Two air cylinders in a gantry press this bar, with a 4 mm rubber pad glued under it, onto a pack of loose boards while their ends are milled. With x from the gantry's middle, y back from the rods' common line and z from the table, the rods stand at x = -148 and 117, end in M16x1.5 threads 32 mm long with an 8 mm lock nut, and at full stroke have their shoulders at z = 77, where the pad should stop 1 mm above the table; they then rise 150 mm toward a crossbeam at z = 224, between posts at x = -250 and 250. The pack runs from a fence at x = -250 to a face anywhere between x = 137 and 212, pressed there by two pushers, up to 90 mm high, at y = -108 to -39 and y = -16 to 60, and the rods give 3.14 kN together at most; 150 a year.

The bar should reach the last board of the widest pack, but the pushers are in the way. Between them is a gap of 23 mm, so the right end narrows to a tongue 16 mm wide that runs through it with 3 and 4 mm to spare. The full 70 mm width stops at x = 133, 4 mm short of the rear pusher's innermost place.

Height follows from the rods: 77 less nut, pad and gap leaves 64 mm. Only the two bosses need that, for 27 mm of thread; the rest is 44 mm high.

The worst case is a proud board at x = 212, which takes about one cylinder's force. The tongue is weakest at x = 152, where the right boss has run down to the 44 mm height: 1570 N x 60 mm on a section about 15 x 44 mm gives 20 MPa, which cast iron carries easily. Sand casting gives the notch and bosses directly. The sides have 1.2 degrees of draft, and the underside and boss tops carry 3 mm of stock for milling.

The part in build123d (millimetres):

```python
"""Pressure beam. x and y are as in the brief; z = 0 is the milled underside, 5 mm above the table at full stroke."""

from build123d import *

DRAFT = 1.2
CAST_FILLET = 4
CAST_STOCK = 3
DAYLIGHT = 224
CROSSBEAM_T = 40
GANTRY_H = DAYLIGHT + CROSSBEAM_T
TOP_CYLINDER_X = (-148, 117)
PUSHER_SPARE = 25  # the pushers' faces can go this much further in than PUSHER_X
TOP_CYLINDER = dict(bore=50, stroke=150, width=65, length=256, cap=24, square=46.5, screw=8, collar=40, rod=20, out=37, thread=16, pitch=1.5, end=32, spare=0)
ROD_NUT_H = 8
PRESS_THREAD_L = TOP_CYLINDER["end"] - ROD_NUT_H + 3
PRESS_X, PRESS_D, PRESS_H, PRESS_SOLE, PRESS_GAP = (-244, 244), 70, 44, 4, 1
PRESS_TOP = GANTRY_H - TOP_CYLINDER["out"] - TOP_CYLINDER["stroke"] - ROD_NUT_H
PRESS_BOSS, PRESS_BOSS_Z, PRESS_TONGUE, PRESS_EDGE = (70, 50), PRESS_TOP - PRESS_GAP - PRESS_SOLE, 16, 3
PUSHER_X = 162
PITCH = {4: 0.7, 5: 0.8, 6: 1, 8: 1.25, 10: 1.5, 12: 1.75, 16: 2}
RIGHT = (1, 0, 0)
BACK = (0, 1, 0)
DOWN = (0, 0, -1)
CUT = Mode.SUBTRACT
STANDING = (Align.CENTER, Align.CENTER, Align.MIN)


def span(size, middle=0):
    return middle - size / 2, middle + size / 2


def grid(xs, ys, zs):
    """Every point of these coordinates, each a number or several."""
    xs, ys, zs = (v if isinstance(v, (tuple, list)) else (v,) for v in (xs, ys, zs))
    return [(x, y, z) for x in xs for y in ys for z in zs]


def facing(point, way, across=None):
    """A place whose z points along way, and whose x along across."""
    return Plane(origin=point, z_dir=way, x_dir=across or (BACK if way[0] else RIGHT)).location


def block(xs, ys, zs, mode=Mode.ADD):
    with Locations((min(xs), min(ys), min(zs))):
        Box(*(abs(b - a) for a, b in (xs, ys, zs)), align=Align.MIN, mode=mode)


def bosses(points, way, d, length, mode=Mode.ADD):
    with Locations(*[facing(p, way) for p in points]):
        Cylinder(d / 2, length, align=STANDING, mode=mode)


def holes(points, way, d, depth):
    bosses(points, way, d, depth, CUT)


def tapped(points, way, d, depth, pitch=None):
    """Blind threads, their cores drilled two pitches deeper."""
    pitch = pitch or PITCH[d]
    holes(points, way, d, depth)
    holes(points, way, round(d - pitch, 1), depth + 2 * pitch)


def pressure_beam_casting():
    top, (left, right) = PRESS_BOSS_Z + CAST_STOCK, PRESS_X
    ridges = sorted((u, z) for x in TOP_CYLINDER_X for width, z in zip(PRESS_BOSS, (PRESS_H, top)) for u in span(width, x))
    with BuildPart() as casting:
        with BuildSketch(Plane.XY.offset(-CAST_STOCK)) as outline:
            pressure_outline(0)
            fillet(outline.vertices(), 5)
        extrude(amount=top + 2 * CAST_STOCK, taper=DRAFT)
        with BuildSketch(Plane.XZ) as front:
            Polygon((left, PRESS_H), *ridges, (right, PRESS_H), (right, 2 * top), (left, 2 * top), align=None)
            fillet(front.vertices().filter_by_position(Axis.X, left + 1, right - 1), CAST_FILLET)
        extrude(amount=PRESS_D, both=True, mode=CUT)
        back = casting.faces().filter_by(lambda face: face.bounding_box().min.Z > PRESS_H - 1)
        fillet([edge for face in casting.faces() if face not in back for edge in face.edges() if edge in back.edges()], PRESS_EDGE)
    return casting.part


def pressure_outline(inset):
    """The beam from above, notched for the rear pusher's stroke."""
    (left, right), (front, back) = (PRESS_X[0] + inset, PRESS_X[1] - inset), span(PRESS_D - 2 * inset)
    notch, tongue = PUSHER_X - PUSHER_SPARE - 4 - inset, PRESS_TONGUE - PRESS_D / 2 - inset
    Polygon((left, front), (right, front), (right, tongue), (notch, tongue), (notch, back), (left, back), align=None)


casting = pressure_beam_casting()
with BuildPart() as beam:
    add(casting)
    block(PRESS_X, span(PRESS_D), (0, PRESS_BOSS_Z), Mode.INTERSECT)
    tapped(grid(TOP_CYLINDER_X, 0, PRESS_BOSS_Z), DOWN, TOP_CYLINDER["thread"], PRESS_THREAD_L, TOP_CYLINDER["pitch"])  # rod thread M16x1.5

result = beam.part
```
